We need 300 a year of the piece that joins a light pneumatic gripper to a robot wrist and brings in its air. Datum: tool axis, z=0 at the robot's flange face, z up; mm.
- Robot, Ø63: M6 threads on a 50 circle at 0° and every 90°; alternatively M6 on a 40 circle from 45°, or M5 on 31.5 at 0° and 180°.
- Fasteners fitted from below: two low M6 heads, Ø10×4, on 50 at 0° and 180° (the gripper's arms lie under the other two holes); M6 cap heads, Ø10, on 40; studs with thin nuts, 8 across flats, on 31.5.
- Gripper body: seat at z=-22, Ø28.1, flat at x=12.3; Ø31 rim at z=-20.5. M5 threads at x=±6, 7 deep. O-rings round air holes at y=±7.5, glands Ø9.6.
- M5 hose connections facing -y and +y, kept separate.
- 1.2 bar; 670 N per robot screw; 1.9 N m tipping. Wiped down daily.

Two air ways that turn a corner inside a small neck suit sintered PA12, and 300 pieces don't repay a mould. It is built with the disc level, so the bolt holes come out round.

The disc is 62 mm across, just inside the flange, and 5 mm thick. A low M6 head bears on 46.4 mm², so 670 N is 14 MPa on the nylon.

The neck is 31 mm across. Four flutes leave 0.4 mm round the cap heads of the 40 mm circle, and a recess on each side makes room for the thin nuts. Flats front and back take heat-set M5 bushes; behind each, the air turns down a 4 mm riser.

A 27.5 mm pilot with a flat fits the body one way only, so the risers can't be swapped. It reaches the seat before the neck meets the rim, so the two sunk M5 screws press it on the O-rings.

The part in CadQuery (millimetres):

```python
"""Flange adapter. The robot's flange face lies at z = 109.6 here; take 109.6 off for the brief's z."""

import cadquery as cq

FLANGE_Z, ADAPTER_H = 109.6, 20
NECK_Z = FLANGE_Z - ADAPTER_H
BREAK = 0.3
NECK_D = 31
LEAD_IN = 0.3
DUCT_D = 4
RISER_Y = 7.5
PILOT_D = 27.5
PILOT_H = 2
PILOT_FLAT = 12
JOINT_Z = NECK_Z - PILOT_H
DISC_D, DISC_T, DISC_R = 62, 5, 0.3  # just inside the robot's 63 mm flange
FLANGE_HOLES = [(50, 4, 0, 6.4), (40, 4, 45, 6.4), (31.5, 2, 0, 5.3)]  # circle, count, first angle, hole; opened to ISO 273 fine
FLAT_Y, RECESS_X, RECESS_Z, RECESS_R, SLIT_W = 14.7, 10, NECK_Z + 5, 0.5, 5.6
FLUTE_D, FLUTE_BLEND = 10.8, 6  # four shallow, blended flutes in the neck pass the M6 heads of the 40 circle
BOLT_X, BOLT_BORE_D, BOLT_Z = 6, 9.4, NECK_Z + 4
PORT_Z = NECK_Z + 8.5  # M5 x 0.8 ports for push-in fittings
PORT_DEPTH = FLAT_Y - RISER_Y + DUCT_D / 2 + 0.3
M5 = 5
M5_CLEAR = 5.5
BUSH_D, BUSH_L, BUSH_RIM = 7.1, 5.8, 1
BUSH_HOLE = 6.4  # the hole under the heat-set bush's rim; the knurl melts 0.35 into its wall
INSERT_ROOM = 1
PORTS = [
    cq.Plane(origin=(0, side * FLAT_Y, PORT_Z), xDir=(1, 0, 0), normal=(0, side, 0)) for side in (-1, 1)
]  # facing -y, then +y; each one's own +z points out


def bush_hole(port):
    """The hole for a port bush, with room under it for the melt."""
    rim = cq.Workplane(port).circle(BUSH_D / 2).extrude(-BUSH_RIM)
    return rim.union(cq.Workplane(port).circle(BUSH_HOLE / 2).extrude(-(BUSH_L + INSERT_ROOM)))


def pilot_section():
    """The adapter's pilot; its flat lets the ducts meet one way only."""
    return (
        cq.Sketch()
        .circle(PILOT_D / 2)
        .push([(PILOT_FLAT + PILOT_D / 2, 0)])
        .rect(PILOT_D, 2 * PILOT_D, mode="s")
        .reset()
    )


under = FLANGE_Z - DISC_T

# Neck, with a flute under each hole of the 40 circle, a flat for each port and a recess on each side
circle, count, angle, _ = FLANGE_HOLES[1]
flutes = (
    cq.Workplane("XY", origin=(0, 0, NECK_Z))
    .polarArray(circle / 2, angle, 360, count)
    .circle(FLUTE_D / 2)
    .extrude(under - NECK_Z)
)
flats = cq.Workplane("XY", origin=(0, 0, NECK_Z)).rect(DISC_D, 2 * FLAT_Y).extrude(under - NECK_Z)
recesses = (
    cq.Workplane("XZ")
    .pushPoints([(side * (RECESS_X + NECK_D / 2), RECESS_Z + ADAPTER_H / 2) for side in (-1, 1)])
    .rect(NECK_D, ADAPTER_H)
    .extrude(NECK_D, both=True)
    .edges("|Y")
    .fillet(RECESS_R)
)
neck = (
    cq.Workplane("XY", origin=(0, 0, NECK_Z))
    .circle(NECK_D / 2)
    .extrude(under - NECK_Z)
    .cut(flutes)
    .edges("|Z")
    .filter(lambda e: abs(e.Center().y) > 1)
    .fillet(FLUTE_BLEND)
    .intersect(flats)
    .faces("<Z")
    .edges()
    .chamfer(BREAK)
    .cut(recesses)
    .edges("%CIRCLE")
    .filter(lambda e: abs(e.Center().z - RECESS_Z) < 0.1)
    .fillet(DISC_R)
)

# Disc and its bolt circles
disc = (
    cq.Workplane("XY", origin=(0, 0, under))
    .circle(DISC_D / 2)
    .extrude(DISC_T)
    .edges("%CIRCLE")
    .fillet(DISC_R)
)
for circle, count, angle, hole in FLANGE_HOLES:
    disc = disc.faces(">Z").workplane().polarArray(circle / 2, angle, 360, count).hole(hole)

# Pilot
pilot = (
    cq.Workplane("XY", origin=(0, 0, JOINT_Z))
    .placeSketch(pilot_section())
    .extrude(PILOT_H)
    .faces("<Z")
    .edges()
    .chamfer(LEAD_IN)
)
adapter = neck.union(disc).union(pilot)

# Counterbores for the adapter screws; each opens into its recess by a slit
adapter = (
    adapter.faces(">Z")
    .workplane()
    .pushPoints([(-BOLT_X, 0), (BOLT_X, 0)])
    .cboreHole(M5_CLEAR, BOLT_BORE_D, FLANGE_Z - BOLT_Z)
)
slits = (
    cq.Workplane("XY", origin=(0, 0, RECESS_Z))
    .pushPoints([(-RECESS_X, 0), (RECESS_X, 0)])
    .rect(RECESS_X - BOLT_X, SLIT_W)
    .extrude(under - RECESS_Z)
)
adapter = adapter.cut(slits)

# Ports, each turning down into its riser
for port in PORTS:
    adapter = adapter.cut(bush_hole(port)).cut(cq.Workplane(port).circle(M5 / 2).extrude(-PORT_DEPTH))
risers = (
    cq.Workplane("XY", origin=(0, 0, JOINT_Z))
    .pushPoints([(0, -RISER_Y), (0, RISER_Y)])
    .circle(DUCT_D / 2)
    .extrude(PORT_Z - JOINT_Z)
)
adapter = adapter.cut(risers)

result = adapter
```
